A battery hatch under a garden robot needs a gasket that keeps out hose water and wet grass; 10,000 a year. Measured from the hatch's centre, the hatch is a 3 mm plastic plate of 186 × 136 mm. Its middle is a dish, 148 × 118 mm with 6 mm corners, sunk 7.3 mm away from the chassis, which stiffens the plate. A fence on it, 151.7 × 121.7 mm outside with 7.85 mm corners and 2.2 mm high, surrounds the battery opening. Six screws pass through round pads of 8.4 mm at x = ±87 and y = −54, 0 and 54. The pads bear on the flat plastic chassis and hold the plate 2.7 mm away from it. There are no screws along the two 186 mm sides, so the gasket must not push the plate away there. The hatch is opened now and then to change the battery.

The plate is thin and spans 174 mm between its rows of screws, so a solid rubber ring could bow it and leak in the middle. I use closed-cell EPDM sponge, which is soft, seals at low pressure and does not soak up water.

The sheet is 4 mm thick. In the 2.7 mm gap it is squeezed by 1.3 mm, about a third. The ring is 6 mm wide: 151.8 × 121.8 mm inside, so it slips over the fence, and 163.8 × 133.8 mm outside. That leaves 0.9 mm to the screw pads and 1.1 mm to the plate's long edges. The shape is flat with two plain outlines, so a steel-rule die cuts it from sheet in one stroke, without a joint that could leak.

CAD program (CadQuery, mm):

```python
"""Hatch gasket. Closed-cell EPDM sponge, soft enough not to bow the hatch; drawn at its free height, and squeezed by a third. The hatch's centre is at x = 0, y = 44, and the gasket lies on the plate at z = 0."""

import cadquery as cq

HATCH = (186, 136, 10, (0, 44))
GASKET_T = 4

HATCH_DISH = (148, 118, 6, HATCH[3])
GASKET_EDGES = (1.9, 7.9)


def grown(width, length, radius, at, by):
    """A block of the gasket's height on a rounded oblong, moved outward."""
    return (
        cq.Workplane("XY")
        .center(*at)
        .rect(width + 2 * by, length + 2 * by)
        .extrude(GASKET_T)
        .edges("|Z")
        .fillet(radius + by)
    )


gasket = grown(*HATCH_DISH, GASKET_EDGES[1]).cut(grown(*HATCH_DISH, GASKET_EDGES[0]))

result = gasket
```
